- Holds the plain bearing at either end of a mower's rear lift shaft; the same part on both sides, 1,200 a year.
- Datum: the shaft's axis, y forward, z up.
- Bearing: flanged composite bush, 23 mm outside, 11.5 mm long including a 1.5 mm flange, pressed in from the machine's inside.
- It seats on a flat steel face. The shaft's end reaches 3 mm past the plate into a slot in that face, with 0.3 mm of play each way along y. M8 screws come from outside, through clearance holes at (60, −57) and (60, −89). Nearer the shaft, the track hides the wall from a key.
- Load: 3 kN along y, when the deck jams and the lift motor stalls.
- The shaft turns 27 degrees each way, slowly.
- Water and grass get everywhere; no greasing.

The screws sit well away from the bearing, so the part is an arm loaded in its own plane, and a flat plate is stiff that way. I use 10 mm S235: it supports the bush over its full length behind the flange, less the 0.5 mm lead-in at each end, and gives each M8 screw 10 mm of thread, so no nuts are needed on the inside.

The outline is a taut band round three circles, 20 mm in radius at the bearing and 11 mm at the screws. Level with the upper screw the moment is 3,000 × 57 = 171 N m. The plate is 51 mm wide there, less the hole, and sees about 55 MPa. The two screws are only 32 mm apart, so if they alone held the shaft, the upper one would take 1.5 + 219 / 32 = 8.3 kN in shear, about 230 MPa. But their holes have clearance, and an 8.8 screw tightened to 17 kN grips with only about 0.15 × 17 = 2.6 kN, so the plate slips when the deck jams. After 0.3 mm the shaft's end meets the side of the seat's slot, and the seat takes the rest.

Laser cutting gives the outline. The bore is then reamed, with a 0.5 mm lead-in at both ends, and the holes are tapped. The screws' places don't let the plate be turned over, so with a lead-in only on the face toward the machine's right, the bush at the right-hand end would enter a sharp edge. Zinc plating leaves the bore masked.

The model, in CadQuery:

```python
"""Rear housing. The origin is on the shaft's axis. x here is the brief's y, forward, and y is its z, up; z runs through the plate, toward the machine's right."""

import math
import cadquery as cq

LEAD_IN = 0.5
HOUSING_T = 10
BUSH_D = 23
PAD_SCREWS = [(60, -57), (60, -89)]


def polar(r, degrees, centre=(0, 0)):
    return (centre[0] + r * math.cos(math.radians(degrees)), centre[1] + r * math.sin(math.radians(degrees)))


def heading(a, b):
    return math.degrees(math.atan2(b[1] - a[1], b[0] - a[0]))


def hull(circles):
    """Outline of a band drawn taut, anticlockwise, round circles (centre, radius): a run, then the arc on the next circle."""
    pairs = list(zip(circles, circles[1:] + circles[:1]))
    normals = [heading(a, b) - math.degrees(math.acos((ra - rb) / math.dist(a, b))) for (a, ra), (b, rb) in pairs]
    first, r = circles[0]
    band = cq.Workplane("XY").moveTo(*polar(r, normals[0], first))
    for (_, (b, rb)), n, after in zip(pairs, normals, normals[1:] + normals[:1]):
        band = band.lineTo(*polar(rb, n, b))
        band = band.threePointArc(polar(rb, n + (after - n) % 360 / 2, b), polar(rb, after, b))
    return band.close()


outline = hull([((0, 0), 20), *[(p, 11) for p in reversed(PAD_SCREWS)]])

plate = outline.extrude(HOUSING_T)

# the left-hand bush enters the first face, the right-hand one the second
for face in (">Z", "<Z"):
    plate = plate.faces(face).workplane(origin=(0, 0, 0)).cskHole(BUSH_D, BUSH_D + 2 * LEAD_IN, 90)

plate = plate.faces(">Z").workplane(origin=(0, 0, 0)).pushPoints(PAD_SCREWS).hole(8)

result = plate
```
